- Holding point on a battery tray. A hand knob outside the bay draws the tray against the bay's wall, so that nobody works with tools over live cells.
- Datum: top of the tray's rim, at the face that lies on the wall.
- Tray rim: 3 mm sheet, upright, flush with the wall.
- Wall: 12 mm steel, its top 30 above the rim, with a 10 mm hole 12 above the rim.
- Knob: M8 stud, 20 long under its head, put through the wall from outside. Tightened by hand, it pulls with about 2 kN.
- The battery weighs 250 kg and must not shift when the truck brakes or turns.
- Two on each tray, 120 a year.

A stud 20 long through a 12 mm wall leaves 8 mm, so the lug is 8 thick and uses all of it: one full diameter of M8 thread, ample for a hand-tightened knob.

It stands on the rim with one face flush with the tray's side. The knob then pulls lug and tray flat against the wall, and the weld is not bent. A lug set back from the wall would bend the 3 mm rim each time.

It is 40 wide, for a long weld on thin sheet, and 24 high, which puts the thread at mid-height and stays 6 under the wall's top. The upper corners are rounded to 8 because hands pass here at every battery change.

Laser-cut from S235 plate, tumbled, drilled and tapped in a jig, and coated with the tray.

CAD program (CadQuery, mm):

```python
"""Tray lug."""

import cadquery as cq

BATTERY_KNOB_Z = 772
TRAY_TOP = 760
TRAY_LUG = (8, 40, 24)  # on the tray's rim, tapped for a knob


def make_tray_lug():
    """It stands on the rim, whose top is at z = 760, counted from the floor. Its face at x = 0 lies on the bay's wall, which is toward +x."""
    t, w, h = TRAY_LUG
    return (
        cq.Workplane("YZ", origin=(0, 0, TRAY_TOP + h / 2))
        .rect(w, h)
        .extrude(-t)
        .edges("|X and >Z")
        .fillet(8)
        .cut(cq.Workplane("YZ", origin=(0, 0, BATTERY_KNOB_Z)).circle(8 / 2).extrude(-t))
    )


result = make_tray_lug()
```
